Between a steel hub and a steel cam in a small gear, a loose piece must pass on the turning while the two axes lie up to 0.1 mm apart. Its datum is the face that lies on the hub's flange. The hub has two opposite notches, 3 mm wide and 1.8 mm deep, usable from a radius of 6.7 mm to its rim at 9.5 mm. The cam has a slot 3 mm wide and 1.1 mm deep straight across its face, a quarter turn from the notches. An 11 mm barrel passes through the middle. The hub's flange and the cam's face stand 1.4 mm apart, with a further 0.15 mm of end play that must remain, so the body between the two faces may be 1.4 mm thick, and the outside 22 mm. Peak torque is 0.24 N m at 3,500 rpm, in grease. Play here adds to the gear's backlash, so it must be very small. The year's need is 1,500.

Each pair of lugs slides to and fro once a turn, steel on both sides, so I choose phosphor bronze. The piece is a turned ring with the lugs left standing by milling.

The ring is 19 mm outside and 14 mm inside, which leaves 1.5 mm round the barrel, far more than the offset. Its body is 1.4 mm thick. Two lugs on one face and two on the other, at right angles, let it slide in both directions.

The lugs are 2.99 mm wide, for 0.01 mm of play in a 3 mm slot, and have to be graded to hold that. They are 1.0 mm high, so they don't touch the cam slot's floor. At peak each carries 240 / (2 x 8.25) = 15 N on a flank of 2.5 x 1.0 mm, about 6 MPa, which is low for greased bronze.

The part in FreeCAD (millimetres):

```python
"""Oldham slider L. Oldham slider: two lugs along X drive the cam, two along Y run in the hub"""

import FreeCAD as App
import Part
from FreeCAD import Vector

SLIDE = 0.01  # play of an Oldham lug in its slot, graded: under 20 seconds of arc at the output
BREAK = 0.1  # a broken edge

# Oldham coupling
slider_d = 19
slider_bore = 14
slider_t = 1.4
slot_w = 3
slot_depth = 1.1
lug_h = slot_depth - BREAK


def slider_section():
    """The turned blank; z = 0 on the face that lies on the hub's flange."""
    top, bottom = slider_t + lug_h, -lug_h
    inner, outer = slider_bore / 2, slider_d / 2
    corners = [
        (inner + BREAK, bottom),
        (outer - BREAK, bottom),
        (outer, bottom + BREAK),
        (outer, top - BREAK),
        (outer - BREAK, top),
        (inner + BREAK, top),
        (inner, top - BREAK),
        (inner, bottom + BREAK),
    ]
    points = [Vector(x, 0, z) for x, z in corners]
    return Part.Face(Part.makePolygon(points + points[:1]))


# turned from 45 degrees, so that the seam stays clear of the lugs
section = slider_section().rotated(Vector(0, 0, 0), Vector(0, 0, 1), 45)
slider = section.revolve(Vector(0, 0, 0), Vector(0, 0, 1), 360)

lug_w = slot_w - SLIDE
for bottom, turned in ((slider_t, 0), (-lug_h, 90)):
    waste = Part.makeCylinder(slider_d, lug_h, Vector(0, 0, bottom))
    lugs = Part.makeBox(2 * slider_d, lug_w, lug_h, Vector(-slider_d, -lug_w / 2, bottom))
    lugs.rotate(Vector(0, 0, 0), Vector(0, 0, 1), turned)
    slider = slider.cut(waste.cut(lugs))

result = slider
Part.show(result)
```
